This is the half of a hand prosthesis' wrist that stays with the forearm socket while the hand turns on it. Heights count from the socket's floor.

- Socket: 36 mm bore; twelve floor teeth, 3 mm wide, 2.3 mm high, round tips on a 33.5 mm circle.
- Twenty 3 mm lock balls, centres 6.2 mm up on a 33.8 mm circle. They sink 0.45 mm inward for release and must never fall out sideways. A lid lies 7.95 mm up.
- A release ring, 30.7 mm outside, comes down inside the balls to 4.9 mm. Below 5.7 mm it tapers, to 29.6 mm at its foot.
- The hand's spigot, 15.94 mm, turns in the part. Its shoulder rests at 4.8 mm, and a 22 mm thrust shim lies below 2.9 mm.
- Three sprung 3 mm noses, 120 degrees apart at 10.8 mm radius, press down with 16 N each. Steps of 20 degrees or finer must hold 0.5 Nm.

Load: 110 N pull, 30 mm off the axis. Sweat and dust. 20 a year.

Balls and noses would dent a soft part, so I take 420 stainless: turned, pockets and notches milled, hardened to 48 HRC, then ground.

The off-axis pull loads the worst ball with 110/20 + 4 × 3,300/(20 × 33.8) = 25 N. Each pocket is a short radial slot, 3.1 mm wide and open at the top, so the balls drop in. It breaks through the wall in windows about 2.1 mm wide outside and 2.3 mm inside, both too narrow for a ball.

A 1.9 mm web carries the spigot's bore. In its top are 24 cones of 90 degrees, 2.6 mm across. That gives 15 degree steps, and 24 divides by three, so all noses drop together. On the 45 degree walls they hold 3 × 16 N × 10.8 mm = 0.52 Nm before friction.

The tooth notches are 3.1 mm wide and 2.4 mm deep. They stop 1.2 mm short of the outside, which at 36 mm needs a minus tolerance for play.

CAD program (CadQuery, mm):

```python
"""Ball cage."""

import cadquery as cq

SPIGOT_D = 16
CAGE_D, CAGE_H, CAGE_BORE, CAGE_WEB, CAGE_RECESS = 36, 7.8, 31, (2.9, 4.8), 30
DOGS, DOG_W, DOG_TIP, DOG_H = 12, 3.1, 16.8, 2.4  # notches that take the teeth of the socket's coupling
BALLS, BALL_D, BALL_CIRCLE, BALL_Z, BALL_START = 20, 3, 33.8, 6.2, 6  # the balls lock into the socket's ring
BALL_TRAVEL, BALL_PLAY = 0.45, 0.05  # released, they sink below the cage's outside
DETENTS = 24
DETENT_D = 2.6
DETENT_CIRCLE = 21.6


def turned(profile):
    """A solid of revolution about z through (radius, z) points."""
    return cq.Workplane("XZ").polyline(profile).close().revolve(360, (0, 0, 0), (0, 1, 0))


HUB_SEAT = CAGE_WEB[1]


def cage_profile():
    r, (z0, z1) = CAGE_D / 2, CAGE_WEB
    return [(SPIGOT_D / 2, z0), (CAGE_RECESS / 2 - 0.5, z0), (CAGE_RECESS / 2, z0 - 0.5), (CAGE_RECESS / 2, 0), (r - 0.4, 0), (r, 0.4), (r, CAGE_H),
            (CAGE_BORE / 2, CAGE_H), (CAGE_BORE / 2, z1 + 0.5), (CAGE_BORE / 2 - 0.5, z1), (SPIGOT_D / 2 + 0.3, z1), (SPIGOT_D / 2, z1 - 0.3)]


POCKET_ENDS = BALL_CIRCLE / 2 - BALL_TRAVEL + BALL_PLAY, BALL_CIRCLE / 2 - BALL_PLAY  # the windows on both sides are narrower than a ball

body, r = turned(cage_profile()), BALL_D / 2 + BALL_PLAY
pocket = (
    cq.Workplane("XY", origin=(0, 0, BALL_Z - BALL_D / 2))
    .center(sum(POCKET_ENDS) / 2, 0)
    .slot2D(POCKET_ENDS[1] - POCKET_ENDS[0] + 2 * r, 2 * r)
    .extrude(CAGE_H)
    .faces("<Z").edges().fillet(BALL_D / 2)
)
pockets = (
    cq.Workplane("XY")
    .polarArray(0, BALL_START, 360, BALLS)
    .eachpoint(lambda loc: pocket.val().moved(loc), True)
)
dogs = (
    cq.Workplane("XY")
    .polarArray(DOG_TIP - DOG_W, 0, 360, DOGS)
    .slot2D(2 * DOG_W, DOG_W)
    .extrude(DOG_H)
)
detent = cq.Solid.makeCone(0, DETENT_D / 2, DETENT_D / 2)
detents = (  # a detent every 15 degrees
    cq.Workplane("XY", origin=(0, 0, HUB_SEAT - DETENT_D / 2))
    .polarArray(DETENT_CIRCLE / 2, 0, 360, DETENTS)
    .eachpoint(lambda loc: detent.moved(loc), True)
)

result = body.cut(pockets).cut(dogs).cut(detents)
```
